To keep a toy frog's sole level while its thigh swings through 40 degrees, a link must hold two parallel axes 28.7 mm apart. Depths run from the thigh's middle plane toward the body. On one axis the shank has a 3.3 mm peg that ends at a depth of 3.75 mm. Between the axes the thigh leaves room from 1.55 to 3.95 mm deep. On the other axis a 2.5 mm steel rod comes from the body and ends at 1.7 mm. It runs through to the other leg and is loose endwise, so the two legs' links must keep it from sliding out. The link reaches it through a curved slot 4.8 mm wide, and the body's side is about 11 mm deep. The leg is pushed on to the body blind. Its hip socket meets the shaft 5.7 mm before the leg is home, and the link must have found the rod by then. It carries 4.4 N either way, at about one swing a second. Yearly need: 200,000.

Blind assembly decides the shape. A plain eye at the rod's end would meet it too late, so I give the link a long sleeve that stands out through the slot. Its mouth lies 10.4 mm deep and catches the rod 8.7 mm before the leg is home, 3 mm ahead of the hip shaft. A 0.5 mm funnel at the mouth helps it on. The 3 mm holds only while the rod stands centred. The rod is loose, so the first leg can push it away, and a slip of 3 mm uses up the lead. The assembly jig must therefore have a stop at the rod's far end until the first leg is on. That leg's closed sleeve then backs the rod for the second.

The sleeve is 4.4 mm across there, with a 2.62 mm bore that is closed at the far end. The closed end stands 0.15 mm clear of the rod's end and keeps the rod from sliding out. The long bore also keeps the link square to the rod.

I mould it in acetal, which slides on steel and on the shank's peg. The bar is 2.6 × 2 mm. Under 4.4 N that is below 1 MPa, and it would buckle only near 50 N. The other eye has a 3.42 mm bore and about 1.1 mm of wall round it.

The part in CadQuery (millimetres):

```python
"""Knee link. x runs from the peg's axis to the rod's; z = 0 is the thigh's middle plane, and depths toward the body are negative z."""

import math
import cadquery as cq


def polar(centre, radius, angle):
    return (centre[0] + radius * math.cos(math.radians(angle)), centre[1] + radius * math.sin(math.radians(angle)))


DRAFT = 0.8  # degrees
ROD_D = 2.5
ROD_LENGTH = 58
PIVOT_PLAY = 0.12
END_PLAY = 0.15
BODY_SLOPE, BODY_HEIGHT = 22, 28
HIP = (6.5, 0.1)
GUIDE = polar(HIP, 6.5, -40)
BODY = cq.Location((0, 0, BODY_HEIGHT), (0, 1, 0), BODY_SLOPE)
SIDE = cq.Location(cq.Plane.named("XZ"))
DRIVE = BODY * SIDE


def upright(point):
    """A point of the body's side view, as the standing frog has it."""
    x, _, z = (DRIVE * cq.Location((point[0], point[1], 0))).toTuple()[0]
    return (x, z)


LEG_Y = 30.7
KNEE = (-22.5, 23)
LEG_HIP, LEG_GUIDE = upright(HIP), upright(GUIDE)
CRANK = tuple(k + g - h for k, g, h in zip(KNEE, LEG_GUIDE, LEG_HIP))  # hip, guide rod, crank and knee form a parallelogram
LINK_LENGTH, LINK_Z, LINK_EYE, LINK_WIDTH, CRANK_D = math.dist(CRANK, LEG_GUIDE), (-3.75, -1.75), 2.8, 2.6, 3.3
SLEEVE_D, SLEEVE_Z, SLEEVE_FLOOR = 4.4, (-10.4, -0.6), ROD_LENGTH / 2 - LEG_Y + END_PLAY  # the link's sleeve stands out through the thigh's slot, which keeps it in line for the guide rod


def post(at, d, tip, root, draft=DRAFT):
    """A round boss or core pin along z that is d across at its tip and grows toward its root."""
    start, way, length = cq.Vector(at[0], at[1], tip), cq.Vector(0, 0, root - tip), abs(root - tip)
    if draft:
        solid = cq.Solid.makeCone(d / 2, d / 2 + length * math.tan(math.radians(draft)), length, start, way)
    else:
        solid = cq.Solid.makeCylinder(d / 2, length, start, way)
    return cq.Workplane(obj=solid)


def lead_in(at, d, mouth, way, size=0.3):
    """The chamfer at the mouth of a hole that runs on along way (+1 or -1) in z."""
    return post(at, d - 0.1, mouth + way * (size + 0.05), mouth - way * 0.05, 45)


low, high = LINK_Z
mouth, end = SLEEVE_Z
rod = (LINK_LENGTH, 0)
bar = cq.Workplane("XY", origin=(0, 0, low)).box(LINK_LENGTH, LINK_WIDTH, high - low, centered=(False, True, False))
link = (
    cq.Workplane("XY", origin=(0, 0, low))
    .circle(LINK_EYE)
    .extrude(high - low)
    .union(bar)
    .moveTo(0, 0)
    .circle((CRANK_D + PIVOT_PLAY) / 2)
    .cutThruAll()
    .union(post(rod, SLEEVE_D, mouth, end, 0.6))
    .cut(post(rod, ROD_D + PIVOT_PLAY, mouth, SLEEVE_FLOOR, 0))
    .cut(lead_in(rod, ROD_D + PIVOT_PLAY, mouth, 1, 0.5))
    .cut(lead_in((0, 0), CRANK_D + PIVOT_PLAY, high, -1, 0.2))
)

result = link
```
